Two of a pocket quadcopter's four rotors turn anticlockwise, seen from above, and each needs a propeller that lifts 0.15 N at 27,000 rpm, with no more than 0.76 mN m from its motor. It goes by hand on a plain 0.8 mm shaft that stands 4.5 mm out of the motor's top face at z 24.8 mm (heights from the ground), through a fixed collar with a 3.3 mm bore and its top at z 27; the next rotors' axes are 60 mm away, and the craft may be 36 mm high. It will strike walls and fingers, and 400,000 are needed a year.

Lift for little torque asks for a large disc, so the propeller is 47 mm across, which still leaves 13 mm to a neighbour of the same size. Ideal air needs 0.9 W for 0.15 N on this disc, or 0.32 mN m at 27,000 rpm. The motor's 0.76 leaves room for real losses; the lift is to be tested.

The two blades twist from 34° at the root to 9° at the tip, since the tip moves faster, and are widest, about 7.7 mm, at 15 mm radius. They are 0.8 mm thick at the crown.

A 2.6 mm neck reaches down through the collar. Its 0.75 mm bore is 0.05 mm tight on the shaft and ends blind at z 29.3, so the shaft's end stops the push with the neck 0.5 mm above the motor. The hub's top is at z 32.

PP bends in a knock instead of breaking, and moulding gives every blade the same twist.

The model, in CadQuery:

```python
"""Propeller B."""

import math
import cadquery as cq

DRAFT = 0.6
MOTOR_L = 16
SHAFT_L = 4.5
MOTOR_Z = 8.8
MOTOR_TOP = MOTOR_Z + MOTOR_L
PROP_D = 47
PROP_Z, PROP_TOP = 29.7, 32
PROP_HUB_R, PROP_HUB_Z = 2, 27.4
PROP_NECK_R, PROP_NECK_Z, PROP_BORE = 1.3, 25.3, 0.75
PROP_PIT_R, PROP_PIT_Z = 0.45, 30.2  # the hole in the hub's top
BLADE_T, BLADE_CAMBER = 0.8, 0.3
BLADE_PLAN = [(1, 1.5), (3, 2.1), (6, 2.9), (10, 3.55), (15, 3.85), (19, 3.45), (22, 2.15)]  # radius, half chord
BLADE_TWIST = [(0.5, 2.4, 34), (4, 3.3, 25), (9, 4.3, 17), (15, 4.7, 12.5), (24, 4.2, 9)]  # radius, half width, degrees


def turned(*points):
    """A solid of revolution about z through (radius, z) points."""
    return cq.Workplane("XZ").polyline(points).close().revolve(360, (0, 0, 0), (0, 1, 0))


def peg(r, z0, z1, draft=DRAFT):
    """A round boss or bore that narrows from z0 to z1."""
    return turned((0, z0), (r, z0), (r - abs(z1 - z0) * math.tan(math.radians(draft)), z1), (0, z1))


def blade_line(half, angle):
    """Trailing edge, crown and leading edge of a blade section, (y, z)."""
    rise = half * math.tan(math.radians(angle))
    return [(-half, PROP_Z - rise - BLADE_CAMBER), (0, PROP_Z), (half, PROP_Z + rise - BLADE_CAMBER)]


def blade():
    """One blade along +x, its leading edge toward +y."""
    sections = []
    for r, half, angle in BLADE_TWIST:
        t, land = BLADE_T / 2 / math.cos(math.radians(angle)), 0.16
        tail, crown, nose = blade_line(half, angle)
        section = (
            cq.Workplane("YZ", origin=(r, 0, 0))
            .moveTo(tail[0], tail[1] + land)
            .threePointArc((0, crown[1] + t), (nose[0], nose[1] + land))
            .lineTo(nose[0], nose[1] - land)
            .threePointArc((0, crown[1] - t), (tail[0], tail[1] - land))
            .close()
        )
        sections.append(section.val())
    plan = (
        cq.Workplane("XY", origin=(0, 0, PROP_Z - 3))
        .spline([*BLADE_PLAN, (PROP_D / 2, 0), *[(r, -c) for r, c in reversed(BLADE_PLAN)]])
        .close()
        .extrude(6)
    )
    return cq.Workplane(obj=cq.Solid.makeLoft(sections)).intersect(plan)


def make_propeller_b():
    """Turns anticlockwise, seen from above."""
    r, bore = PROP_HUB_R, PROP_BORE / 2
    prop = turned((0, PROP_NECK_Z), (PROP_NECK_R - 0.03, PROP_NECK_Z), (PROP_NECK_R, PROP_HUB_Z), (r - 0.2, PROP_HUB_Z), (r, PROP_Z - 1.6), (r, PROP_Z + 1.3),
                  (r - 0.05, PROP_TOP), (0, PROP_TOP))
    prop = prop.faces(">Z").edges().fillet(0.4)
    one = blade()
    prop = prop.union(one).union(one.rotate((0, 0, 0), (0, 0, 1), 180))
    stop = MOTOR_TOP + SHAFT_L  # the bore is blind, so that the shaft's end keeps the hub off the motor
    prop = prop.cut(turned((0, PROP_NECK_Z), (bore + 0.3, PROP_NECK_Z), (bore, PROP_NECK_Z + 0.3), (bore, stop), (0, stop)))
    return prop.cut(peg(PROP_PIT_R, PROP_TOP, PROP_PIT_Z))


result = make_propeller_b()
```
